It closes a robot elbow's gear room and carries the turning forearm. Datum: housing joint face and forearm axis; coordinates (y, z), "behind" is into the housing.

- Ten M6 in the housing: (90, −36), (90, 37), (38, 91), (−38, 90), (−111, 83), (−150, 44), (−150, −45), (−94, −63), (−35, −82), (38, −89)
- 6 mm dowels: (66, −62), (−150, 0)
- Forearm bearing 70 x 100 x 13, split outer ring, 16 to 3 behind
- Steel retainer ring, 136 across, behind the bearing; six M6 on a 124 circle from the front, six on 116 from behind, each 8 N·m
- Shaft bearings 12 x 28 x 8 at (−72.7, 33.9) and (−79.7, −15.6), from 15.25 behind
- Seal 75 x 90 x 8, fitted last from the front
- Forearm face turns 11 ahead; its spindle runs through bearing and seal, with a collar 80 across from 3 behind up to the joint
- Grease plug M10x1 at (52, 47); mastering mark at (58, 0), beside a vernier on the forearm
- Tilting moment up to 1,020 N·m; grease-tight, with sealant on the joint and bonded washers, 11 across, under the retainer's six front screws
- 1,500 yearly

All bearings sit behind the joint, while the forearm turns just ahead of it. The cover is therefore a 10 mm plate with a thick island on its back, cast in A356 and milled on both faces. The island reaches 15.5 mm behind the joint and holds the main bearing and both shaft bearings, so one set-up fixes their centres.

The main bearing stands 0.5 mm proud of the island. The retainer then presses on the bearing alone, and all 12 × 8 / (0.2 × 0.006) = 80 kN close the split ring. It would open at 80 kN × 0.085 / 4 = 1,700 N·m, above the 1,020 required. The seal is smaller outside than the bearing, so the outer ring rests against 13 mm of metal.

One dowel has a round hole and places the cover. The other has a slot of ±1.5 mm and only sets the angle, so dowel pitch is uncritical. A tapped hole for a grease plug goes through the island.

The part in build123d (millimetres):

```python
"""J4 gear cover. x points ahead, out of the housing: the joint face lies at x = 167, and the forearm axis at y = 0, z = 100."""

from collections import namedtuple
from functools import cache
from math import atan2, copysign, cos, degrees, radians, sin, sqrt, tan
from build123d import *

X = (1, 0, 0)
Y = (0, 1, 0)
NX = (-1, 0, 0)
ELBOW_OFFSET = 100
BEARING_TIGHT = 0.01
LEAD = 0.6  # lead-in chamfer
DRILL_POINT, TWIST_POINT = 140, 118  # carbide and high-speed steel drills
PITCH = {3: 0.5, 4: 0.7, 5: 0.8, 6: 1, 8: 1.25, 10: 1.5, 12: 1.75, 16: 2}
CLEAR = {3: 3.4, 4: 4.5, 5: 5.5, 6: 6.6, 8: 9, 10: 11, 12: 13.5, 16: 18}
END_FLOAT = 0.25  # of a shaft between two ball bearings
Gear = namedtuple("Gear", "module teeth width thin", defaults=[0.01])  # thin: off each tooth; the two meshes below have 0.06 and 0.08 of backlash
J4_FIRST_PINION, J4_SECOND_WHEEL = Gear(1.25, 17, 15, 0.03), Gear(1.25, 63, 12, 0.03)
J4_SECOND_PINION, J4_RING = Gear(1.5, 17, 18.5, 0.04), Gear(1.5, 90, 16, 0.04)


def centres(a, b):
    return a.module * (a.teeth + b.teeth) / 2


def front(x):
    """The plane at x; sketches on it read (y, z)."""
    return Plane.YZ.offset(x)


def toward(way, at=(0, 0, 0), turn=0):
    """The place at a point whose z points that way."""
    across = Vector(Y if abs(way[0]) > 0.7 else X)
    return Plane(at, x_dir=Vector(way).cross(across).cross(Vector(way)), z_dir=way).location * Rot(0, 0, turn)


def polar(radius, angle, centre=(0, 0)):
    return centre[0] + radius * cos(radians(angle)), centre[1] + radius * sin(radians(angle))


def circle_of(radius, count, first=0, centre=(0, 0)):
    return [polar(radius, first + 360 * k / count, centre) for k in range(count)]


def on(plane, points):
    return [tuple(plane.from_local_coords(p)) for p in points]


def corners(points, radius):
    """The circles (u, v, r) that round an anticlockwise polygon; a third number is that corner's own radius."""
    circles = []
    for a, b, c in zip(points[-1:] + points[:-1], points, points[1:] + points[:1]):
        back, ahead = ((Vector(*p[:2]) - Vector(*b[:2])).normalized() for p in (a, c))
        r = b[2] if len(b) > 2 else radius
        centre = Vector(*b[:2]) + (back + ahead).normalized() * (r / sin(radians(back.get_angle(ahead)) / 2))
        circles.append((centre.X, centre.Y, copysign(r, ahead.cross(back).Z)))
    return circles


def belt(circles, grow=0):
    """The outline that runs anticlockwise round circles (u, v, r); a negative r is a hollow."""
    rounds = [(Vector(u, v), r + grow) for u, v, r in circles]
    normals = []
    for (a, ra), (b, rb) in zip(rounds, rounds[1:] + rounds[:1]):
        along, lean = (b - a).normalized(), (ra - rb) / (b - a).length
        normals.append(along * lean + Vector(along.Y, -along.X) * sqrt(1 - lean * lean))
    edges = []
    for k, ((a, ra), (b, rb)) in enumerate(zip(rounds, rounds[1:] + rounds[:1])):
        come, go = normals[k - 1], normals[k]
        edges += [Edge.make_tangent_arc(a + come * ra, Vector(-come.Y, come.X), a + go * ra), Edge.make_line(a + go * ra, b + go * rb)]
    return Face(Wire(edges))


def slab(plane, circles, levels):
    """A drafted body on one outline. levels: (height, growth of the outline[, radius of the edge there])."""
    with BuildPart() as body:
        loft([plane(height) * belt(circles, grow) for height, grow, *_ in levels], ruled=True)
        for height, _, *radius in levels:
            if radius:
                fillet([e for e in body.edges() if all(abs(plane(height).to_local_coords(e @ t).Z) < 1e-4 for t in (0, 0.5, 1))], radius[0])
    return body.part


def prism(plane, circles, start, end, grow=0):
    return Solid.extrude(plane(start) * belt(circles, grow), plane(end).origin - plane(start).origin)


def turned(profile, place=Location()):
    """A body of revolution from corners (r, z[, fillet radius])."""
    with BuildPart() as body:
        with BuildSketch(Plane.XZ) as section:
            Polygon(*[p[:2] for p in profile], align=None)
            for r, z, *radius in profile:
                if radius:
                    fillet(section.vertices().sort_by_distance((r, z))[0], radius[0])
        revolve(axis=Axis.Z)
    return body.part.transform_shape(Matrix(place.wrapped.Transformation())) if place != Location() else body.part


def block(x, y, z):
    return Solid.make_box(x[1] - x[0], y[1] - y[0], z[1] - z[0], Plane((x[0], y[0], z[0])))


Facing = namedtuple("Facing", "name way x y z")  # the box of stock that comes off
Pocket = namedtuple("Pocket", "name way plane circles floor top")
Ledge = namedtuple("Ledge", "name way plane circles floor top width")  # a flat round an island
Seat = namedtuple("Seat", "name way points d depth lead", defaults=[0])  # points on its floor; with a lead-in it is a fit
Bore = namedtuple("Bore", Seat._fields, defaults=[0])  # finishes a seat that was roughed from the other side
BackFace = namedtuple("BackFace", Pocket._fields)  # a flat under a wall, cut through a hole in its middle
Holes = namedtuple("Holes", "name way points d depth kind through pitch point", defaults=["drill", False, None, DRILL_POINT])  # points at the mouths


def drilling(holes):
    """The drill's diameter, and the depth to which it is full."""
    if holes.kind == "tap":
        pitch = holes.pitch or PITCH[holes.d]
        return holes.d - pitch, holes.depth + 2 * pitch
    return (round(holes.d) - 0.15, holes.depth + 0.6) if holes.kind == "ream" else (holes.d, holes.depth)


def cutters(feature):
    """The solids that a feature takes away."""
    if isinstance(feature, Facing):
        return [block(feature.x, feature.y, feature.z)]
    if isinstance(feature, (Pocket, BackFace)):
        return [prism(*feature[2:6])]
    if isinstance(feature, Ledge):
        return [prism(*feature[2:7]) - prism(*feature[2:6])]
    r, depth = feature.d / 2, feature.depth
    if isinstance(feature, (Seat, Bore)):
        profile = [(0, 0), (r, 0), *([(r, depth - feature.lead)] if feature.lead else []), (r + feature.lead, depth), (0, depth)]
    elif feature.through:
        profile = [(0, -depth), (r, -depth), (r, 0), (0, 0)]
    else:
        (drill, full), tapped = drilling(feature), feature.kind == "tap"
        tip = full + drill / 2 / tan(radians(feature.point / 2))
        profile = [(0, -tip), *([(drill / 2, -full), (drill / 2, -depth)] if tapped else []), (r, -depth if tapped else -full), (r, 0), (0, 0)]
    cutter = turned(profile)
    return [toward(feature.way, point) * cutter for point in feature.points]


def machine(*setups):
    """Cuts the features of each set-up from the part that is being built."""
    for setup in setups:
        for feature in setup:
            add(cutters(feature), mode=Mode.SUBTRACT, clean=False)


def witness(way, point):
    """A mastering mark. Lined up with its mate across the joint, it sets the axis within a motor turn; the encoder gives the rest"""
    return Holes("witness mark", way, [point], 2, 1, point=TWIST_POINT)


DOWEL_SLIDE = 1.5
GEARBOX_OUTLINE = corners([(100, 60), (100, 140), (41, 200), (20, 201), (-41, 199.5), (-115, 192), (-159, 148), (-159, 48), (20, -9), (45, 4)], 10)
GEAR_ISLAND = 151
GEAR_FACE = 167
GEAR_FRONT = 177
ISLAND_FACE, J4_SEAL_FACE = GEAR_ISLAND + 0.5, GEAR_FRONT - 1  # the retainer bears on the bearing alone, and never lands on the island
J4_AXIS = (0, ELBOW_OFFSET)
J4_MESH_ANGLES = (155, 262, 142)  # from the ring gear to the motor
J4_SECOND_AXIS = polar(centres(J4_SECOND_PINION, J4_RING), J4_MESH_ANGLES[0], J4_AXIS)
J4_FIRST_AXIS = polar(centres(J4_FIRST_PINION, J4_SECOND_WHEEL), J4_MESH_ANGLES[1], J4_SECOND_AXIS)
J4_SHAFT_AXES = [J4_FIRST_AXIS, J4_SECOND_AXIS]
GEAR_COVER_SCREWS = [(90, 64), (90, 137), (38, 191), (-38, 190), (-111, 183), (-150, 144), (-150, 55), (-94, 37), (-35, 18), (38, 11)]
GEAR_COVER_DOWELS, J4_PLUG = [(66, 38), (-150, 100)], (52, 147)
COVER_DOWEL_LINE = degrees(atan2(*[b - a for a, b in zip(*GEAR_COVER_DOWELS)][::-1]))
COVER_DOWEL_SLOT = [(*centre, 6.05 / 2) for centre in circle_of(DOWEL_SLIDE, 2, COVER_DOWEL_LINE, GEAR_COVER_DOWELS[1])]  # the first dowel places the cover, the second only clocks it
RETAINER_SCREWS = circle_of(62, 6, 30)
RETAINER_INNER_SCREWS = circle_of(58, 6)  # driven from behind; the twelve close the bearing's split ring with 80 kN
SHAFT_BEARING = (12, 28, 8)
J4_BEARING = (70, 100, 13)
J4_SEAL = (75, 90, 8)
ISLAND = [(*J4_AXIS, 71), (*J4_PLUG, 8), (*J4_AXIS, 71), (*J4_SECOND_AXIS, 22), (*J4_FIRST_AXIS, 22)]  # carries the bearings behind the gear cover
J4_ABUTMENT = 80  # across the shoulders on both sides of the main bearing's inner ring
J4_BEARING_FLOOR, SHAFT_BEARING_FLOOR = GEAR_ISLAND + J4_BEARING[2], ISLAND_FACE + SHAFT_BEARING[2] + END_FLOAT
GEAR_COVER_FRONT = [
    Facing("front", X, (GEAR_FRONT, GEAR_FRONT + 2), (-160, 101), (-10, 202)),
    Seat("seat of the lip seal", X, on(front(J4_SEAL_FACE - J4_SEAL[2]), [J4_AXIS]), J4_SEAL[1], GEAR_FRONT - J4_SEAL_FACE + J4_SEAL[2], LEAD),
    Seat("way for the spindle's collar", X, on(front(J4_SEAL_FACE - J4_SEAL[2] - 5), [J4_AXIS]), J4_ABUTMENT + 6, 5),
    Seat("screw heads", X, on(front(GEAR_FRONT - 5), GEAR_COVER_SCREWS), 11, 5),
    Seat("heads of the retainer's screws", X, [(GEAR_FRONT - 8, y, ELBOW_OFFSET + z) for y, z in RETAINER_SCREWS], 12, 8),
    witness(X, (GEAR_FRONT, 58, ELBOW_OFFSET))._replace(point=DRILL_POINT),  # beside the forearm's vernier
]
GEAR_COVER_BACK = [
    Facing("island", NX, (GEAR_ISLAND - 2, ISLAND_FACE), (-105, 75), (25, 175)),
    Ledge("joint", NX, front, ISLAND, GEAR_FACE, GEAR_ISLAND, 68),
    Seat("seat of the forearm's bearing", NX, on(front(J4_BEARING_FLOOR), [J4_AXIS]), J4_BEARING[1], J4_BEARING_FLOOR - ISLAND_FACE, LEAD),
    Seat("seats of the shaft bearings", NX, on(front(SHAFT_BEARING_FLOOR), J4_SHAFT_AXES), SHAFT_BEARING[1] - 2 * BEARING_TIGHT, SHAFT_BEARING_FLOOR - ISLAND_FACE, LEAD),
    Seat("reliefs for their inner rings", NX, on(front(SHAFT_BEARING_FLOOR + 1), J4_SHAFT_AXES), 23, 1),
    Holes("screws", NX, on(front(GEAR_FACE), GEAR_COVER_SCREWS), CLEAR[6], 5, through=True),
    Holes("retainer screws", NX, [(GEAR_ISLAND, y, ELBOW_OFFSET + z) for y, z in RETAINER_SCREWS], CLEAR[6], GEAR_FRONT - 8 - GEAR_ISLAND, through=True),
    Holes("its inner screws", NX, [(ISLAND_FACE, y, ELBOW_OFFSET + z) for y, z in RETAINER_INNER_SCREWS], 6, 14, "tap"),
    Holes("first dowel", NX, on(front(GEAR_FACE), GEAR_COVER_DOWELS[:1]), 6.02, 6.5, "ream"),
    Pocket("slot for the second dowel", NX, front, COVER_DOWEL_SLOT, GEAR_FACE + 6.5, GEAR_FACE),
    Holes("grease plug", NX, on(front(GEAR_ISLAND), [J4_PLUG]), 10, GEAR_FRONT - GEAR_ISLAND, "tap", True, 1),
]


@cache
def gear_cover_casting():
    with BuildPart() as cover:
        add(slab(front, GEARBOX_OUTLINE, [(GEAR_FACE - 2, 0), (GEAR_FRONT - 2, -0.4), (GEAR_FRONT + 2, -3)]))
        add(slab(front, ISLAND, [(GEAR_ISLAND - 2, 1.5), (GEAR_FACE - 2, 2.2)]))
        add(turned([(0, 140), (43.5, 140), (40.5, GEAR_FACE - 2), (43.5, 185), (0, 185)], toward(X, (0, *J4_AXIS))), mode=Mode.SUBTRACT)
    return cover.part


with BuildPart() as cover:
    add(gear_cover_casting())
    machine(GEAR_COVER_FRONT, GEAR_COVER_BACK)

result = cover.part
```
